In a telescopic mast the second section slides inside the first with a 6 mm gap at each side, and this part fills that gap near the top, guides the inner section sideways, and stops it from being pulled out. Measured from the first section's top, its 1.5 mm side wall has two M3 clearance holes 4.5 and 11 mm down, 10.5 mm behind the front face, through which screws come from outside and reach 4.5 mm into the gap; a 0.8 mm lifting cord runs down the gap 3.6 mm behind the front face. The inner section's foot, which fills the gap, normally rises to 170 mm below the top and must be stopped 10 mm higher, against at most 110 N shared by both sides. Sideways load is about 8 N, the sections' paint and tolerance need 0.4 mm of play, there is no lubrication, and 20 are needed a year.

It has to slide dry against painted aluminium, so I make it of acetal, cut from sheet and faced to thickness. The facing matters most: 6 mm of gap less 0.4 mm of play gives 5.6 mm.

The strip is 160 mm long, so its lower end is the stop that the foot meets after 10 mm of overtravel. Half of 110 N on roughly 5 x 8 mm of end face is about 1.4 MPa, which acetal takes easily. Buckling is the closer limit, since 149 mm of the strip hang free below the lower screw. With acetal's 2800 MPa and a free lower end, it would bow across its 5.6 mm thickness at about 36 N, but the wall and the inner section leave it only 0.4 mm to do so. Across its 8 mm width nothing backs it, and there it buckles at about 74 N, against 55 N: it holds by 1.3, with the foot's friction on its end not counted. No separate stop is needed.

Its width is 8 mm, centred on the screws. The front edge then lies 6.5 mm behind the section's face, and clears the cord by 2.5 mm.

Two 4 mm holes take short M3 brass inserts, put in from the side that lies on the wall. The screws draw them against the wall, whose holes are smaller, so they cannot pull out of the plastic. Both holes are near the top, and the rest of the strip lies free along the wall, which backs it against the side load.

CAD program (build123d, mm):

```python
"""First strip. Its x runs down from the first section's top, its z inward from the side wall; y = 0 is the line of the screws."""

from build123d import *

INSERT_HOLE = {3: 4, 5: 6}
STAGES = (1, 2, 3, 4)
STROKE = 270
OVERTRAVEL = 10
RAIL_W = {1: 70, 2: 55, 3: 40, 4: 25}
RAIL_WALL = 1.5
RAIL_PLAY = 0.4
STRIP_T = (RAIL_W[1] - RAIL_W[2]) / 2 - RAIL_WALL - RAIL_PLAY
RAIL_Z = {k: 220 + 50 * k for k in STAGES}
RAIL_TOP = {1: 760, 2: 830, 3: 890, 4: 950}
STRIP_W = 8
STRIP_SCREW_Z = (-4.5, -11)
STRIP_L = {k: RAIL_TOP[k] - RAIL_Z[k + 1] - STROKE - OVERTRAVEL for k in STAGES[:3]}  # each strip keeps the next stage from pulling out
UP = (0, 0, 1)
HIGH = (Align.CENTER, Align.CENTER, Align.MAX)
CUT = Mode.SUBTRACT


def at(x, y, z, way=UP, along=None):
    """A place whose z points along way."""
    return Plane((x, y, z), x_dir=along, z_dir=way).location


def on(points, z, way=UP):
    return [at(x, y, z, way) for x, y in points]


def block(x, y, z, mode=Mode.ADD):
    """A box between two values on each axis."""
    with Locations((sum(x) / 2, sum(y) / 2, sum(z) / 2)):
        Box(abs(x[1] - x[0]), abs(y[1] - y[0]), abs(z[1] - z[0]), mode=mode)


def about(middle, size):
    return middle - size / 2, middle + size / 2


def holes(places, d, depth):
    """Holes that go in against each place's z."""
    with Locations(*places):
        Cylinder(d / 2, depth, align=HIGH, mode=CUT)


STRIP_POINTS = [(-z, 0) for z in STRIP_SCREW_Z]
k = 1

with BuildPart() as strip:
    block((0, STRIP_L[k]), about(0, STRIP_W), (0, STRIP_T))
    holes(on(STRIP_POINTS, STRIP_T), INSERT_HOLE[3], STRIP_T)

result = strip.part
```
